- Base of the drive that turns a sampler's vial arm. It hangs under the tray and carries bearing housing, motor and circuit board.
- Datum: the arm's axis.
- Tray: four M3 inserts at x ±50, y ±46 mm.
- Bearing housing: body 32 mm across, passing up through the plate, with a 44 mm flange below; three M2.5 screws on radius 18.9 mm, at 0°, 120° and 240°.
- Motor, on a plate of its own above: axis at x = -34.6, two M3 nuts at y ±26. Its pulley, 17 mm across, runs below the part and goes in from above with the motor. The belt needs ±0.5 mm of adjustment along x.
- Below: a board on M3 standoffs at x 62 and 125, y ±41; a stay on two more at x 33, y ±12; a Hall switch on one M3 screw at (-9, 26).
- A motor lead with its plug passes near (-12, -40), in a bush for a 16 mm hole.
- Loads: 0.3 N m of tilt from the outstretched arm, 12 N of belt pull.
- 3,000 a year.

Everything here bolts to one plane, so a flat plate does it: 2 mm aluminium, 194 x 106 mm, laser-cut with no bends. A moulded or cast carrier would need a tool and give nothing more.

The weakest section runs beside the bearing hole, where about 54 mm of width is left. The arm's tilt gives 300 N mm / 36 mm³ = 8 MPa.

The housing's hole is 32.2 mm, and its three screw holes are drilled afterwards. The motor's two holes are slots 4.4 mm long for M3 screws, which gives the belt its ±0.5 mm. A 20 mm hole lets the pulley through when the motor is fitted.

The standoffs and the sensor's nut are pressed into the sheet, so board, stay and switch are each fitted from below with a single driver.

CAD program (FreeCAD, mm):

```python
"""Drive plate. Its slots tension the arm's belt. x and y start at the arm's axis; z is the height above the bench."""

import math
import FreeCAD as App
import Part
from FreeCAD import Vector

M3_CLEAR = 3.4
M25_CLEAR = 2.9
STANDOFF_D = 4.2
CLINCH_D = 4.2
HALL_REACH = 9
DRIVE_Z, DRIVE_T, DRIVE_PLATE = 156, 2, (-62, 132, -53, 53)
DRIVE_SCREWS = [(x, y) for x in (-50, 50) for y in (-46, 46)]
TURN_MOTOR_X = -34.6
TURN_SET = 0.5
CLAMP_SCREWS = [(TURN_MOTOR_X, y) for y in (-26, 26)]
HOUSING_D = 32
HOUSING_PCR = 18.9
STAY_SCREWS = [(33, y) for y in (-12, 12)]
TRAY_BOARD_SCREWS = [(x, y) for x in (62, 125) for y in (-41, 41)]
TURN_SENSOR = (-HALL_REACH, 26)
TURN_LEAD_HOLE = (-12, -40)
LEAD_HOLE_D = 16


def polar(r, angle):
    return r * math.cos(math.radians(angle)), r * math.sin(math.radians(angle))


def rect(u0, u1, v0, v1, r):
    """A plate with rounded corners."""
    box = Part.makeBox(u1 - u0, v1 - v0, DRIVE_T, Vector(u0, v0, DRIVE_Z))
    return box.makeFillet(r, [e for e in box.Edges if e.BoundBox.ZLength > DRIVE_T / 2])


def discs(d, centres=((0, 0),)):
    """Cutters for round holes through the plate."""
    return [Part.makeCylinder(d / 2, DRIVE_T + 2, Vector(x, y, DRIVE_Z - 1)) for x, y in centres]


def slots(length, w, centres):
    """Cutters for slots along x through the plate."""
    r, h, z = w / 2, (length - w) / 2, DRIVE_Z - 1
    cutters = []
    for x, y in centres:
        a, b = Vector(x - h, y - r, z), Vector(x + h, y - r, z)
        c, d = Vector(x + h, y + r, z), Vector(x - h, y + r, z)
        wire = Part.Wire([
            Part.LineSegment(a, b).toShape(),
            Part.Arc(b, Vector(x + h + r, y, z), c).toShape(),
            Part.LineSegment(c, d).toShape(),
            Part.Arc(d, Vector(x - h - r, y, z), a).toShape(),
        ])
        cutters.append(Part.Face(wire).extrude(Vector(0, 0, DRIVE_T + 2)))
    return cutters


HOUSING_SCREWS = [polar(HOUSING_PCR, a) for a in (0, 120, 240)]
drilled = True

plate = rect(*DRIVE_PLATE, 5)
openings = (discs(HOUSING_D + 0.2) + discs(20, [(TURN_MOTOR_X, 0)]) + slots(M3_CLEAR + 2 * TURN_SET, M3_CLEAR, CLAMP_SCREWS)
            + discs(M3_CLEAR, DRIVE_SCREWS) + discs(STANDOFF_D, TRAY_BOARD_SCREWS + STAY_SCREWS) + discs(CLINCH_D, [TURN_SENSOR]) + discs(LEAD_HOLE_D, [TURN_LEAD_HOLE]))
if drilled:
    openings += discs(M25_CLEAR, HOUSING_SCREWS)
plate = plate.cut(openings)

result = plate
Part.show(result)
```
